- Push button on the back of a prosthetic hand, pressed by the other hand's finger and found by touch. 150 a year.
- Datum: a shoulder inside the plastic shell, 1.9 mm below the highest line of its slightly crowned outside.
- The opening above the shoulder is 8.9 mm across. The recess below it is 10.3 mm across, with a notch 2.5 mm wide that reaches 5.85 mm from the centre.
- A switch's plunger stands 1.1 mm below the shoulder. It takes 3 N and travels 0.4 mm. The shell's dimensions scatter by a few tenths and must not hold the switch down.
- A black bar, 5.4 x 2.2 x 1.6 mm, is set in the button's top to mark it. The bar must end 0.3 mm below that highest line, so that a table can't press it.

The button has to stay in the shell, not turn, and leave the switch alone at rest. The details are small and a finger rubs on them, so I print it in resin, which comes out finer and smoother than sintered powder.

- **Body 8.4 mm across**, 0.25 mm clear all round, with a 0.3 mm chamfer on its top edge.
- **Flange 9.8 mm across, 0.8 mm thick.** It rests under the shoulder and traps the cap. The plunger is then 0.3 mm away, which absorbs the shell's scatter.
- **Lug 2 mm wide** on the flange. It sits in the notch, so the bar keeps its direction.
- **Top face 1.1 mm above the shoulder**, which is 0.8 mm below the shell's highest line. A pocket 1.1 mm deep takes the bar, which then stands 0.5 mm proud: easy to feel, and still 0.3 mm under that line. The pocket is 0.05 mm clear a side, for glue.

The model, in FreeCAD:

```python
"""Button cap. z = 0 is the flange's underside and z points out of the shell, so the shoulder lies at z = 0.8.

BUTTON_SEAT and BUTTON_FACE are the shoulder and the top face as measured in the whole hand, where outward is negative; only their difference counts here.
"""

import FreeCAD as App
import Part
from FreeCAD import Vector

BUTTON_D = 8.4
KEY = (5.4, 2.2)
BUTTON_SEAT = -23.9
BUTTON_FACE = -25
BUTTON_FLANGE = 9.8
BUTTON_FLANGE_T = 0.8
KEY_SUNK = 1.1


def button_flange():
    """Its lug keeps the cap from turning."""
    disc = Part.makeCylinder(BUTTON_FLANGE / 2, BUTTON_FLANGE_T)
    lug = Part.makeBox(BUTTON_FLANGE / 2 + 0.7, 2, BUTTON_FLANGE_T, Vector(0, -1, 0))
    return disc.fuse(lug)


BUTTON_HIGH = BUTTON_SEAT + BUTTON_FLANGE_T - BUTTON_FACE

cap = Part.makeCylinder(BUTTON_D / 2, BUTTON_HIGH)
cap = cap.makeChamfer(0.3, [e for e in cap.Edges if e.CenterOfMass.z > BUTTON_HIGH - 0.01])
cap = cap.fuse(button_flange()).removeSplitter()

width, height = KEY[0] + 0.1, KEY[1] + 0.1
cap = cap.cut(Part.makeBox(width, height, KEY_SUNK, Vector(-width / 2, -height / 2, BUTTON_HIGH - KEY_SUNK)))

result = cap
Part.show(result)
```
